- One half of a strut that props the pole of a portable station. The strut unscrews in the middle so that it can be packed.
- Pins of the whole strut: 850 mm apart.
- End fitting: its shoulder is 25 mm from the pin. Middle fitting: its shoulder is 2 mm from the joint. Both fittings are made to suit the tube and enter its bore by 22 mm.
- Load: 135 N of push or pull along the strut, pinned at both ends.
- Carried by hand, knocked about, wet with salt spray. Weight counts.
- 400 a year.

Half of 850 mm less the two shoulders leaves 398 mm, so this is a plain length sawn square from drawn tube.

I take 6061-T6, 18 mm outside with a 1.5 mm wall. Treated as one tube over the full 850 mm, it buckles at about 2.5 kN, eighteen times the load. A thinner tube would carry 135 N as well, but this one gets grabbed and dropped, and a half weighs only 84 g. The 15 mm bore leaves room for stout spigots with a useful glued area.

There are no holes and no threads: the fittings bring those, and a cross hole would only weaken the tube and let water in. It is anodised after sawing, so the cut ends are covered too.

The part in CadQuery (millimetres):

```python
"""Brace tube."""

import math
import cadquery as cq

BRACE_TOP, BRACE_FOOT = (79, 914), (508, 180)  # (y, z) of its two pins
BRACE_D = 18
BRACE_WALL = 1.5
EYE_NECK = 17
EYE_BODY = 8
PLUG_RIM = 2
BRACE_L = math.dist(BRACE_TOP, BRACE_FOOT)
BRACE_TUBE_L = BRACE_L / 2 - EYE_NECK - EYE_BODY - PLUG_RIM


def make_tube(d, wall, length):
    return cq.Workplane("XY").circle(d / 2).circle(d / 2 - wall).extrude(length)


def make_brace_tube():
    return make_tube(BRACE_D, BRACE_WALL, BRACE_TUBE_L)


result = make_brace_tube()
```
